The encoder of a door motor reads a ring magnet on the shaft's tail. We need the piece that carries the magnet. z = 0 is the magnet's face toward the sensors, positive away from them.

- Magnet: bonded ferrite, 21 mm outside, 11 bore, 3 thick, with 16 poles on the face at z = 0. It is brittle and must take no screw force.
- Shaft: 7.96 mm across, ending at z = 3, with an M3 thread in its end.
- A cover lies at z = 8.8; an M3 pan head, 2.4 mm high, has to fit under it too.
- 1,600 rpm, both ways. The magnet must run true and keep its distance from the sensors.
- It must come off without breaking the magnet, to reach the board behind it.
- Dry air inside the cover. 20,000 a year.

The screw force should pass through steel only. The hub is a cap: an 8 mm bore, 3 mm deep, slides over the shaft, and its 1.4 mm end wall seats on the shaft's end. The M3 goes through a 3.4 mm hole and clamps just that wall.

The magnet is glued on a 10.9 mm pilot, against a 20 mm flange. That leaves 0.05 mm a side for glue and keeps the ring central. Its face is level with the hub's at z = 0, so the shaft's end sets the distance to the sensors. The steel flange also closes the magnetic path behind the poles.

The top is at z = 4.4 and the screw's head at 6.8, 2 mm under the cover. Hub and magnet come off together.

Free-cutting steel suits a small part turned in one chucking, where bore and pilot come out true to each other. It is blackened against rust.

The model, in FreeCAD:

```python
"""Magnet hub. The encoder's magnet is bonded on it, from z = 0; its screw clamps steel on the shaft's end, and it comes off with the magnet"""

import FreeCAD as App
import Part
from FreeCAD import Vector

LEAD_IN = 0.5
M3_CLEAR = 3.4
GLUE = 0.05
TAIL_D = 8
RING_BORE = 11
RING_T = 3
RING_HUB_D = 20
RING_HUB_T = 1.4


def seat(d, mouth, floor):
    """A bored seat along Z with its lead-in."""
    bore = Part.makeCylinder(d / 2, floor - mouth, Vector(0, 0, mouth))
    lead_in = Part.makeCone(d / 2 + LEAD_IN, d / 2, LEAD_IN, Vector(0, 0, mouth))
    return bore.fuse(lead_in)


pilot, top = RING_BORE / 2 - GLUE, RING_T + RING_HUB_T
hub = Part.makeCone(pilot - 0.3, pilot, 0.3)
hub = hub.multiFuse([
    Part.makeCylinder(pilot, RING_T - 0.3, Vector(0, 0, 0.3)),
    Part.makeCylinder(RING_HUB_D / 2, RING_HUB_T, Vector(0, 0, RING_T)),
]).removeSplitter()
hub = hub.cut(seat(TAIL_D, 0, RING_T))
hub = hub.cut(Part.makeCylinder(M3_CLEAR / 2, top))

result = hub.removeSplitter()
Part.show(result)
```
